Ten times a year we need the eccentric that drives a machine's carriage through a strap, from a shaft of 55 mm k6 with a 16 x 10 mm parallel key, at 23 rpm. The strap has a bronze liner of 150 mm bore (H9), 155 mm outside and 30 mm long; its centre must run 42 mm from the shaft's axis, 66 degrees counter-clockwise from the key as seen from the clutch, which closes one side of the strap, while a 62 mm spacer stands 35.2 mm away on the other. A slipping clutch limits the torque to 350 N m, so the strap pulls 8.3 kN in mid-stroke, and clay crumbs can reach it.

The throw and the two diameters leave little steel: 75 - 42 - 27.5 = 5.5 mm between bore and journal at the thin side. That, and the key, call for 42CrMo4.

The disc is turned, and its journal is ground to 149.94 mm, an f7 fit for the bronze liner. The liner's pressure is 8300/(150 x 30) = 1.8 MPa. The journal is 30.2 mm long, so the strap has 0.2 mm of side play. A cheek of 160 mm diameter and 5 mm thickness holds the liner on the side away from the clutch, where the small spacer can't.

The keyway lies 66 degrees from the throw, away from the thin wall. With about 26 mm of straight key in the hub, 350 N m gives 12 700/(4 x 26) = 122 MPa. Two 9 mm through holes take the clamps that hold the disc for boring.

The model, in build123d:

```python
"""Carriage eccentric. The shaft's axis is z, with the key toward +x and the clutch at the top; z = 0 is the cheek's inner face."""

from math import cos, radians, sin
from build123d import *

def polar(centre, radius, angle):
    return centre[0] + radius * cos(radians(angle)), centre[1] + radius * sin(radians(angle))


O = (0, 0)
CLEAR = {3: 3.4, 4: 4.5, 5: 5.5, 6: 6.6, 8: 9, 10: 11, 12: 13.5, 16: 17.5}
ARM_SEAT = 48
INNER_SEAT = 55
KEY = {25: (8, 7, 4, 3.3), 40: (12, 8, 5, 3.3), 45: (14, 9, 5.5, 3.8), 48: (14, 9, 5.5, 3.8), 55: (16, 10, 6, 4.3)}  # DIN 6885: width, height, depth in shaft, in hub
BEARING = {6203: (17, 40, 12), 6205: (25, 52, 15), 6208: (40, 80, 18), 6210: (50, 90, 20), 61830: (150, 190, 20)}
TIGHT = 0.01
PLAY = 0.1
EDGE = 0.8  # lead-in chamfer of turned pieces
THROW = 42
ECCENTRIC_D = BEARING[61830][0]
LINER_PLAY = 0.06  # an f7 journal in the H9 bore of an ISO 3547 wrapped bush
LIFT_PHASE, CARRIAGE_PHASE = -42, 90  # degrees at which the throws of the shaft's other eccentric and of this one stand at one moment; the key lies midway between them
LEAD = CARRIAGE_PHASE - LIFT_PHASE
BUSH_L = 30
PIN_L = BUSH_L + 2 * PLAY
CHEEK = 5


def outline(*corners):
    """A polygon; a third number rounds that corner."""
    with BuildSketch() as sketch:
        Polygon(*[c[:2] for c in corners], align=None)
        for corner in corners:
            if len(corner) > 2:
                fillet(sketch.vertices().sort_by_distance((*corner[:2], 0))[0], corner[2])
    return sketch.sketch


def skin(start, steps, inside=False):
    """(radius, z) along a stepped diameter, with every outer edge chamfered."""
    way, points, z = (1 if inside else -1), [], start
    for k, (d, end) in enumerate(steps):
        for at, other, inward in ((z, k - 1, 1), (end, k + 1, -1)):
            drop = way * (steps[other][0] - d) / 2 if 0 <= other < len(steps) else 2 * EDGE
            size = EDGE if drop >= 2 * EDGE else drop / 3
            points += [(d / 2 + way * size, at), (d / 2, at + inward * size)][::inward] if drop > 0 else [(d / 2, at)]
        z = end
    return points


def turned(start, steps, bore=()):
    """The half section of a turned piece, with a stepped bore right through."""
    core = skin(start, bore, inside=True) if bore else [(0, start), (0, steps[-1][1])]
    return half_section(*skin(start, steps), *core[::-1])


def half_section(*corners):
    return Plane.XZ * outline(*corners)


def holes(places, d, depth, facing=(0, 0, 1)):
    """Holes into a face that looks along facing; places with two numbers lie on top of a plate of that depth."""
    with Locations(*[Plane((*p, depth)[:3], z_dir=facing) for p in places]):
        Cylinder(d / 2, depth, align=(Align.CENTER, Align.CENTER, Align.MAX), mode=Mode.SUBTRACT)


def block(x, y, z, mode=Mode.ADD):
    """A box between the given limits."""
    with Locations((min(x), min(y), min(z))):
        Box(abs(x[1] - x[0]), abs(y[1] - y[0]), abs(z[1] - z[0]), align=(Align.MIN,) * 3, mode=mode)


def hub_keyway(d, start, end):
    width, _, _, depth = KEY[d]
    block((-d / 2 - depth if d == ARM_SEAT else 0, d / 2 + depth), (-width / 2, width / 2), (start, end), Mode.SUBTRACT)


def plain_turned(shape):
    with BuildPart() as piece:
        revolve(turned(*shape))
    return piece.part


def keyed_bore(d, start, end):
    revolve(half_section((0, start), *skin(start, [(d, end)], inside=True), (0, end)), mode=Mode.SUBTRACT)
    hub_keyway(d, start, end)


ECCENTRIC_DISC, CARRIAGE_DISC = [(-CHEEK, [(160, 0), (ECCENTRIC_D + fit, PIN_L)]) for fit in (2 * TIGHT, -LINER_PLAY)]  # the other eccentric's, k6 for a ball bearing, and this one's, f7 for the liner
ECCENTRIC_THROW = polar(O, THROW, LEAD / 2)
ECCENTRIC_CLAMPS = [polar(ECCENTRIC_THROW, 50, LEAD / 2 + a) for a in (-70, 70)]  # they hold it down for boring
shape = CARRIAGE_DISC

with BuildPart() as disc:
    with Locations(ECCENTRIC_THROW):
        add(plain_turned(shape))
    keyed_bore(INNER_SEAT, -CHEEK, PIN_L)
    holes([(*p, PIN_L) for p in ECCENTRIC_CLAMPS], CLEAR[8], PIN_L + CHEEK)

result = disc.part
```
